In a small robot car each gearmotor lies under the deck, its shaft pointing out into a hollow wheel. This piece holds the gearbox end.

Datum: the axle, which is 5.2 mm below the deck's underside.

- Gearbox face: 12 wide, 10 high, with a round boss 4 mm in diameter and 0.8 high on the axle. Two M1.6 threads, 2.1 deep, lie level with it, 9 mm apart.
- Deck: 1.6 mm thick. An ear of it, 13.5 mm wide, reaches into the wheel above the axle. The ear has a slot 10.1 x 2.1 mm, parallel to the gearbox face, with its middle straight above the axle and 0.8 mm outside that face. The deck is a soldered circuit board.
- The wheel turns round the piece at an inner radius of 11.7 mm. Its boss, 5.3 mm in diameter, ends 2 mm from the gearbox face.
- The floor is 21 mm below the axle; keep 12 mm free.
- Loads: 23 N upwards, and 0.038 N m about the axle.
- Yearly need: 12,000.

The deck is a soldered board, so a bracket of the same sort can be soldered into it without further hardware. This one is 1.6 mm FR4, routed, with a tinned tab. Its outer face stays 0.4 mm clear of the wheel's boss.

The gearbox's boss centres in a 4.2 mm hole, and two M1.6 screws pass through 1.8 mm holes. The motor's torque puts only 38 / 9 = 4.2 N on each.

The plate is 13.5 wide, which leaves 1.35 mm of board outside the screw holes. It ends 6 mm below the axle, just past the gearbox and 15 above the floor. Its lower corners are rounded by 2 mm.

The upward load goes from the plate's shoulders straight into the deck, and does not pull on the solder. The tab is 8 wide and 3.6 long. It stands 2 mm above the deck, and its tip still clears the turning wheel by 2.2 mm.

The part in CadQuery (millimetres):

```python
"""Motor plate.

The origin lies on the deck's underside, 5.2 above the axle. +y points up, and +z from the gearbox's face out to the wheel.
"""

import cadquery as cq

T = 1.6  # laminate
RELIEF = 0.5  # radius routed into the root of a tab, so that its shoulder seats
LEAD_IN = 0.5  # chamfer on the tip of a tab
FOOT_L = 3.6  # tabs that the maker solders
AXLE_DROP = 5.2  # from the underside to the axles
EAR_W = 13.5
CORNER_R = 1
BOSS_D = 4
SCREWS_APART = 9
MOTOR_TAB_W = 8
MOTOR_PLATE_BELOW = 6  # below the axle
SCREW_HOLE = 1.8
PILOT_PLAY = 0.2  # on the diameter, round the gearbox's boss


def solder_tab(width, length):
    """A solder tab with its shoulder on the x axis. It runs out along +y."""
    return (
        cq.Workplane("XY")
        .polyline([
            (width / 2, 0),
            (width / 2, length - LEAD_IN),
            (width / 2 - LEAD_IN, length),
            (LEAD_IN - width / 2, length),
            (-width / 2, length - LEAD_IN),
            (-width / 2, 0),
        ])
        .close()
        .extrude(T)
    )


blank = (
    cq.Workplane("XY", origin=(0, -AXLE_DROP - MOTOR_PLATE_BELOW, 0))
    .box(EAR_W, AXLE_DROP + MOTOR_PLATE_BELOW, T, centered=(True, False, False))
    .edges("|Z")
    .edges("<Y")
    .fillet(2 * CORNER_R)
)
reliefs = (
    cq.Workplane("XY")
    .rarray(MOTOR_TAB_W + 2 * RELIEF, 1, 2, 1)
    .circle(RELIEF)
    .extrude(T)
)
# the gearbox's face: boss and two M1.6 threads
gearbox_holes = (
    cq.Workplane("XY", origin=(0, -AXLE_DROP, 0))
    .circle((BOSS_D + PILOT_PLAY) / 2)
    .rarray(SCREWS_APART, 1, 2, 1)
    .circle(SCREW_HOLE / 2)
    .extrude(T)
)

result = blank.cut(reliefs).union(solder_tab(MOTOR_TAB_W, FOOT_L)).cut(gearbox_holes)
```
